A guide roller in the edge of a tug's deck keeps carts off the hull. This part holds its bearing down and covers it.

- Datum: deck top, z 0, on the roller's axis.
- Bearing 6002: bore 15 mm, inner ring from z −16.5 to −7.5. It stands on a spacer.
- Roller: 60 mm across, top at z −3.5, with a 27 mm opening above the bearing. It must turn freely and must not climb.
- Below the spacer, a plate with an M8 thread on the axis, top at z −19.
- Deck opening: 70 mm. Nothing may stand above the deck.
- Side load on the roller: up to 330 N.
- 480 a year, indoors.

Everything here is round and on one axis, so the cap is turned from free-cutting steel in one piece and blackened.

Its stem, 14.99 mm, centres the bearing. A 20 mm shoulder at z −7.5 presses on the inner ring only and passes through the roller's opening with 3.5 mm all round. The stem stops at z −16.2, which is 0.3 mm short of the spacer, so the screw clamps the ring and not the stem.

The disc is 57 mm across and 3 mm thick. Its underside lies 0.5 mm above the roller and keeps it from climbing, and its edge stays 1.5 mm inside the roller's rim, so a cart touches the roller first. An M8 countersunk head sinks flush into the top. With 5 kN of clamping and a friction of 0.15, the joint holds 750 N sideways against the 330 N asked.

CAD program (FreeCAD, mm):

```python
"""Roller cap."""

from math import hypot

import FreeCAD as App
import Part
from FreeCAD import Vector

SINK = 2.24  # head of an ISO 10642 screw, in thread diameters
DECK_Z, SKIN_T = 283, 3
TOP_Z = DECK_Z - SKIN_T
ROLLER_H = 13
BEARING_6002 = (15, 32, 9)
ROLLER_Z = TOP_Z - 0.5 - ROLLER_H
ROLLER_SEAT_L = BEARING_6002[2]
CAP_STEP, CAP_END = ROLLER_Z + ROLLER_SEAT_L - DECK_Z, ROLLER_Z + 0.3 - DECK_Z
ROLLER_CAP = ([(BEARING_6002[0] - 0.01, CAP_END, 0.5), (BEARING_6002[0] - 0.01, CAP_STEP), (20, CAP_STEP), (20, -SKIN_T), (57, -SKIN_T), (57, 0, 1)], [(8.5, CAP_END), (8.5, 0, (8 * SINK - 8.5) / 2)])


def broken(points):
    """A closed list of (r, z, chamfer) with its chamfers drawn in."""
    out = []
    for before, (r, z, *c), after in zip(points[-1:] + points[:-1], points, points[1:] + points[:1]):
        for other in (before, after) if c else ():
            run = hypot(other[0] - r, other[1] - z)
            out.append((r + (other[0] - r) * c[0] / run, z + (other[1] - z) * c[0] / run))
        out += [] if c else [(r, z)]
    return out


def half_section(rows):
    outside, bore = ([(d / 2, *rest) for d, *rest in part] for part in rows)
    return broken(outside + bore[::-1])


def section(rows):
    """The face that a turned piece is revolved from."""
    points = [Vector(r, 0, z) for r, z in half_section(rows)]
    return Part.Face(Part.makePolygon(points + points[:1]))


def turned(rows):
    return section(rows).revolve(Vector(0, 0, 0), Vector(0, 0, 1), 360)


result = turned(ROLLER_CAP)
Part.show(result)
```
